A countertop rice former needs a removable guard over its rollers, lifted straight up by wet hands for daily washing; 1,500 are needed a year. Measured from the machine's front face, its centreline and the counter, it hangs on four 6 mm studs, 6.2 mm back at heights 126 and 256, which stand 14 mm in from side walls at 112 mm either side. It fills the front between a lid edge at 272 and a tray edge at 94.5, may lap behind both and beside the tray, which is 107 either side there, and must leave finger room at the lid's and tray's lips, each 114 mm wide. Roller-plate ribs stand 12 mm back in the middle, but beside the studs there is room to 22 mm. A reed switch outside the left wall, 22 mm back at height 170, must sense that the cover is on. The heads of its two screws, 5.6 mm wide, stand 2.4 mm inside that wall, 8 mm above and below that height.

The guard has to find four studs blind and drop home, so each side carries a vertical channel, open below. It is 6.4 mm wide for the 6 mm studs, and its closed top rests on the upper stud. Flared mouths at the foot catch a cover that is held slightly tilted.

I mould it in ABS with 2.5 mm walls; two slides form the sides with their channels. Between the channels it is only 8.5 mm deep, apart from a lower lip that reaches 10.8 and so clears the ribs at 12. That lip is ramped, to slide down them. Recesses 114 wide, 15 high and 6 deep at both edges give the fingers room. Lips behind the upper and lower gaps close the line of sight to the rollers.

A bar magnet sits in a boss at the left edge, under a cap welded on against washing water. The cavity carries a hemp-leaf relief 0.3 mm deep, which needs no further operation.

The model, in build123d:

```python
"""Front cover."""

from math import cos, radians, tan
from build123d import *

TOP = 330.5
WALL_X = 112  # inner faces of the stainless side walls
SKIN = 2.5
DRAFT = 0.6
INSIDE_R, ROOT_R, SHUT_OFF = 1.2, 1, 4  # rounds between moulded walls and at the roots of ribs; lean of the edges at which a mould's halves shut on each other
BAR_MAGNET, MAGNET_CAP_T, MAGNET_LEDGE = (6, 20, 5), 1, 1.1  # each magnet is sealed in under a welded cap
LID_MAGNET, LID_MAGNET_Z = (103, 27), 304  # the lid's own magnet, which this part doesn't use
GRIP_HALF = 57
RECESS_H = 15
RECESS_DEPTH = 6
FRONT_HALF, COVER_Z0, COVER_Z1, COVER_LEG_Z, COVER_DEPTH = 111, 98, 270, 92, 12
STAR_PITCH, STAR_Z, GROOVE_W, GROOVE_FLOOR, GROOVE_DEPTH = 27.4, 193.5, 0.8, 0.2, 0.3  # hemp-leaf relief
STUD_D, STUD_L = 6, 14
COVER_STUD_Y, COVER_STUD_ZS = 6.2, (256, 126)
CHANNEL_X = WALL_X - STUD_L - 0.5  # floor of the channels that slide over the studs
COVER_MAGNET, COVER_MAGNET_Y, COVER_LIP = (-104, 170), 18, 5
HORN_X, HORN_L, HORN_OUT = 109.4, 20, 7.5  # the channels' mouths flare to the rear, and catch a cover that leans 3 degrees
TRAY_RIM = 8
TRAY_MAGNET_X, TRAY_MAGNET_Y, CATCH_Z = 98, 10, 68
X = Vector(1, 0, 0)
Y = Vector(0, 1, 0)
SIDES = (-1, 1)


def side(x):
    """The plane across the machine at x; its coordinates are y and z."""
    return Plane.YZ.offset(x)


def front(y):
    """The plane at y that faces the user; its coordinates are x and z."""
    return Plane.XZ.offset(-y)


def plan(z):
    return Plane.XY.offset(z)


def shape(plane, *corners):
    """A polygon on the plane; a corner is (u, v), or (u, v, radius) if it is rounded."""
    clockwise = sum(a[0] * b[1] - a[1] * b[0] for a, b in zip(corners, corners[1:] + corners[:1])) < 0
    with BuildSketch(plane) as sketch:
        Polygon(*[c[:2] for c in corners[::-1 if clockwise else 1]], align=None)
        for u, v, radius in (c for c in corners if len(c) > 2 and c[2]):
            fillet(sketch.vertices().sort_by_distance((u, v, 0))[0], radius)
    return sketch.sketch


def rect(plane, u0, u1, v0, v1, radius=0):
    radii = radius if isinstance(radius, (tuple, list)) else [radius] * 4
    return shape(plane, *[(*c, r) for c, r in zip([(u0, v0), (u1, v0), (u1, v1), (u0, v1)], radii)])


def both_sides(*corners):
    """The right half of an outline, completed by its mirror image."""
    return [*corners, *[(-c[0], *c[1:]) for c in reversed(corners)]]


def lean(length, angle=DRAFT):
    return length * tan(radians(angle))


def bar_outline(grow):
    return [s * (size / 2 + grow) for size in BAR_MAGNET[:2] for s in SIDES]


def magnet_seat(mouth, depth, cored):
    """A boss from that plane back to the wall, with a ledge for the cap, the magnet's pocket, and a core below it."""
    with BuildPart() as boss:
        extrude(rect(mouth, *bar_outline(MAGNET_LEDGE + 1.2), 2.2), amount=depth, taper=-1)
        extrude(rect(mouth, *bar_outline(MAGNET_LEDGE), 1), amount=MAGNET_CAP_T, mode=Mode.SUBTRACT)
        extrude(rect(mouth, *bar_outline(0.15)), amount=MAGNET_CAP_T + BAR_MAGNET[2], taper=DRAFT, mode=Mode.SUBTRACT)
        if cored:
            extrude(rect(mouth, *bar_outline(-0.8), 1), amount=depth, taper=1, mode=Mode.SUBTRACT)
    return boss.part


MAGNET_SEATS = [Plane((*LID_MAGNET, LID_MAGNET_Z)), Plane((COVER_MAGNET[0], COVER_MAGNET_Y, COVER_MAGNET[1]), x_dir=X, z_dir=-Y),
                *(Plane((s * TRAY_MAGNET_X, TRAY_MAGNET_Y, CATCH_Z), x_dir=X, z_dir=-Y) for s in SIDES)]


def hemp_leaves():
    """The lands of the relief: each triangle between three stars is split in three about its middle, by V-grooves."""
    column = STAR_PITCH * cos(radians(30))
    core, inradius = column / 3, column / 3 / (1 + 1 / cos(radians(30)))
    with BuildPart() as leaf:
        for y, inset in ((GROOVE_DEPTH, GROOVE_FLOOR / 2), (0, GROOVE_W / 2)):
            with BuildSketch(front(y)):
                keep = 1 - inset / inradius
                Polygon(*[(inradius + (u - inradius) * keep - core, v * keep) for u, v in ((0, STAR_PITCH / 2), (0, -STAR_PITCH / 2), (core, 0))], align=None)
        loft(ruled=True)
    places = []
    for i in range(-5, 5):
        for j in range(-8, 7):
            x, turn = (i * column + core, 0) if (i + j) % 2 else ((i + 1) * column - core, 180)
            places += [Pos(x, 0, STAR_Z + j * STAR_PITCH / 2) * Rot(0, turn + a, 0) for a in (0, 120, 240)]
    return [leaf.part.moved(place) for place in places]


def recess_outline(plane, edge, way, grow):
    """A finger recess that is open at the cover's edge."""
    return shape(plane, *both_sides((GRIP_HALF + grow, edge - way * 12), (GRIP_HALF + grow, edge + way * (RECESS_H + grow), 9 + grow)))


def cover_channels():
    with BuildPart() as channels:  # slide over the studs; their upper ends carry the cover
        r = STUD_D / 2 + 0.2
        for s in SIDES:
            y0, y1, top = COVER_STUD_Y - r, COVER_STUD_Y + r, COVER_STUD_ZS[0] + STUD_D / 2
            outline = shape(side(s * CHANNEL_X), (y0, COVER_LEG_Z - 5), (y1 + HORN_OUT, COVER_LEG_Z - 5), (y1 + HORN_OUT, COVER_Z0), (y1, COVER_Z0 + HORN_L), (y1, top, 2.5), (y0, top, 2.5))
            with BuildPart() as channel:
                extrude(outline, amount=s * (WALL_X - CHANNEL_X), taper=-0.5)
                fillet([e for e in channel.faces().sort_by(Axis.X)[0 if s > 0 else -1].edges() if e.center().Z > COVER_Z0], ROOT_R)
    return channels.part


def cover_waist():
    """Between its channels the cover is only as deep as its finger recesses."""
    half, y0, y1 = CHANNEL_X - SKIN - 0.8, RECESS_DEPTH + SKIN, COVER_DEPTH + 1
    return extrude(shape(plan(0), *both_sides((half, y0), (half + lean(y1 - y0, SHUT_OFF), y1))), amount=TOP, mode=Mode.PRIVATE)


edges, inner, draft = ((COVER_Z1, -1), (COVER_Z0, 1)), CHANNEL_X - SKIN, lean(COVER_DEPTH, 1)
face = rect(Plane.XY, -FRONT_HALF, FRONT_HALF, COVER_Z0 + draft, COVER_Z1 - draft)
with BuildPart() as field:
    extrude(rect(front(GROOVE_DEPTH), -FRONT_HALF + 1, FRONT_HALF - 1, COVER_Z0 + 1, COVER_Z1 - 1), amount=GROOVE_DEPTH)
    for edge, way in edges:
        extrude(recess_outline(front(GROOVE_DEPTH), edge, way, 1), amount=GROOVE_DEPTH, mode=Mode.SUBTRACT)
relief = [land for leaf in hemp_leaves() if (land := leaf & field.part)]
with BuildSketch(front(GROOVE_DEPTH)) as border:
    add(face)
    add(rect(Plane.XY, -FRONT_HALF + 1.5, FRONT_HALF - 1.5, COVER_Z0 + 1.5, COVER_Z1 - 1.5), mode=Mode.SUBTRACT)
    for edge, way in edges:
        add(recess_outline(Plane.XY, edge, way, 1.8))
    add(face, mode=Mode.INTERSECT)
with BuildPart() as room:
    top, outer = COVER_STUD_ZS[0] + STUD_D / 2 + SKIN, FRONT_HALF - SKIN
    outline = both_sides((inner, COVER_Z0 + SKIN, 2), (inner, top, 2), (outer, top, 2), (outer, COVER_Z1 - SKIN, 2))
    extrude(shape(front(COVER_DEPTH), *outline), amount=COVER_DEPTH - SKIN - GROOVE_DEPTH, taper=1)
    for edge, way in edges:
        extrude(recess_outline(front(0), edge, way, SKIN), amount=-COVER_DEPTH - 1, taper=5, mode=Mode.SUBTRACT)
        fillet([e for e in room.edges(Select.NEW) if e.bounding_box().size.Y > SKIN], 1.5)
    fillet(room.faces().sort_by(Axis.Y)[0].edges(), INSIDE_R)
with BuildPart() as horns:
    for s in SIDES:
        extrude(rect(front(COVER_DEPTH), s * inner, s * HORN_X, COVER_Z0, COVER_Z0 + HORN_L + 1), amount=-HORN_OUT, taper=1)
    extrude(shape(side(0), (COVER_DEPTH, COVER_Z0 + HORN_L), (COVER_DEPTH, COVER_Z0), (COVER_DEPTH + HORN_OUT, COVER_Z0)), amount=FRONT_HALF, both=True, mode=Mode.INTERSECT)
with BuildPart() as cover:
    extrude(shape(side(0), (GROOVE_DEPTH, COVER_Z0 + draft), (COVER_DEPTH, COVER_Z0), (COVER_DEPTH, COVER_Z1), (GROOVE_DEPTH, COVER_Z1 - draft)), amount=FRONT_HALF, both=True)
    add(room.part, mode=Mode.SUBTRACT)
    add(cover_waist(), mode=Mode.SUBTRACT)
    add(horns.part)
    add(cover_channels(), mode=Mode.SUBTRACT)
    for s in SIDES:
        extrude(shape(front(0), (s * FRONT_HALF, COVER_Z0 + 1), (s * FRONT_HALF, COVER_LEG_Z, 0.8), (s * (FRONT_HALF - 2), COVER_LEG_Z, 0.8), (s * (FRONT_HALF - SKIN), COVER_Z0 + 1)), amount=-SKIN)
    add(magnet_seat(MAGNET_SEATS[1], COVER_MAGNET_Y - COVER_DEPTH, False))
    for y, z0, z1 in ((RECESS_DEPTH + SKIN, COVER_Z1 - SKIN, COVER_Z1 + COVER_LIP), (TRAY_RIM + SKIN + 0.3, COVER_Z0 - COVER_LIP, COVER_Z0 + SKIN)):  # lips behind the gaps
        extrude(rect(front(y), -inner + 2, inner - 2, z0, z1, 1), amount=SKIN)
        fillet(cover.edges().sort_by_distance((0, y - SKIN, COVER_Z1 if z1 > COVER_Z1 else COVER_Z0))[0], ROOT_R)
    y, z = TRAY_RIM + SKIN + 0.3, COVER_Z0 - COVER_LIP  # the lower lip is ramped, to slide down the ribs of the roller plate
    extrude(shape(side(0), (y - 1.6, z), (y, z), (y, z + 4)), amount=inner, both=True, mode=Mode.SUBTRACT)
    extrude(border.sketch, amount=GROOVE_DEPTH, dir=-Y)
    for edge, way in edges:
        with BuildPart(mode=Mode.SUBTRACT) as recess:
            extrude(recess_outline(front(0), edge, way, 0), amount=-RECESS_DEPTH, taper=5)
            fillet(recess.faces().sort_by(Axis.Y)[-1].edges(), 2)
    add(relief)

result = cover.part
```
